In a telescopic arm, this piece ties the first sliding plate to its drive belt's clamp. It moves in a 16 mm gap between that plate and a fixed wall. Heights are from the belt's back, x along the travel from the piece's middle. The sliding plate has M5 threads at x ±6.5, heights 77 and 125. The clamp's two M5 threads are at height 7.5, at x −20 and 0 on one side of the machine and at 0 and 20 on the other. Two 10 mm stop pins on the wall, at height 46 and 536 mm apart between centres, must end the travel after 500 mm. A rubber buffer with an M4 stud, pressed with 270 N, must point aft at height 16. The belt can pull with 1.8 kN at worst. Yearly: 600, equally for left and right arms.

The stop pins fix the neck: 536 − 10 − 500 = 26 mm wide. The gap allows 14 mm of thickness with 2 mm to spare. At the lower arm screws, 1.8 kN on a 78 mm lever bends the neck with 140 N m. With the screw holes and their counterbores taken off, that is about 175 MPa. Aluminium 6061-T6 bears it, and keeps the moving mass low.

The foot widens to 60 mm over its lowest 25 mm, to reach the clamp's screws and to bring the buffer clear of the neck. I drill three clamp holes, of which each side uses two, and thread both foot edges for the buffer. One part then serves left and right arms.

All screw heads sink into counterbores 7 mm deep, so nothing rubs on the wall. The outline is laser-cut from plate, the holes are drilled and counterbored on the mill, and the buffer threads are cut in a jig.

The model, in CadQuery:

```python
"""Connecting plate. Ties the outer arm plate to the reach belt's shoe, and draws the fork tray home by a buffer in the edge that lies aft.
z = 0 lies on the belt's back.."""

import cadquery as cq

SIDES = (-1, 1)
PITCH = {3: 0.5, 4: 0.7, 5: 0.8, 6: 1, 8: 1.25, 10: 1.5, 12: 1.75, 14: 2}
TAP_DRILL = {3: 2.5, 4: 3.3, 5: 4.2, 6: 5, 8: 6.8, 10: 8.5, 12: 10.2, 14: 12}
CLEAR = {3: 3.4, 4: 4.5, 5: 5.5, 6: 6.6, 8: 9, 10: 11, 12: 13.5}
STAGE_Z = 199
REACH_Z = 33
REACH_D = 37.1
BELT_T = 2
GRIP = (60, 14, 16)
CONNECT_W, CONNECT_HOLES = 26, [(s * 6.5, z) for s in SIDES for z in (-68, -20)]
SHOE_AHEAD = 10
SHOE_SCREW_Z = 7.5
TRAY_BUFFER = (15, 15, 4, 8)
DRAW_BUFFER_Z = 70


def blind_thread(body, plane, d, depth):
    """A tapped hole, drilled three pitches deeper than its thread."""
    return body.copyWorkplane(cq.Workplane(plane)).cboreHole(TAP_DRILL[d], d, depth, depth + 3 * PITCH[d])


CONNECT_Z = REACH_Z + REACH_D / 2 + BELT_T
CONNECT_SCREWS = [(u, STAGE_Z + z - CONNECT_Z) for u, z in CONNECT_HOLES]
CONNECT_SPAN, CONNECT_FOOT, CONNECT_SINK = (0, 133), 25, (9.5, 7)
CONNECT_FOOT_SCREWS = [(k * 2 * SHOE_AHEAD, SHOE_SCREW_Z) for k in (-1, 0, 1)]  # two of the three on each side of the fork

half = [
    (GRIP[0] / 2, CONNECT_SPAN[0]),
    (GRIP[0] / 2, CONNECT_FOOT),
    (CONNECT_W / 2, CONNECT_FOOT),
    (CONNECT_W / 2, CONNECT_SPAN[1]),
]
plate = (
    cq.Workplane("XZ")
    .polyline(half + [(-x, z) for x, z in reversed(half)])
    .close()
    .extrude(-GRIP[1])
    .edges("|Y and (not (<X or >X or >Z))")
    .fillet(6)
    .edges("|Y and (<X or >X)")
    .fillet(2)
    .edges("|Y and >Z")
    .fillet(3)
)
plate = (
    plate.copyWorkplane(cq.Workplane("ZX", origin=(0, GRIP[1], 0)))
    .pushPoints([(z, x) for x, z in CONNECT_SCREWS + CONNECT_FOOT_SCREWS])
    .cboreHole(CLEAR[5], *CONNECT_SINK)
)
for s in SIDES:
    edge = cq.Plane(
        origin=(s * GRIP[0] / 2, GRIP[1] / 2, DRAW_BUFFER_Z - CONNECT_Z),
        xDir=(0, 1, 0),
        normal=(s, 0, 0),
    )
    plate = blind_thread(plate, edge, TRAY_BUFFER[2], TRAY_BUFFER[3] + 2)

result = plate
```
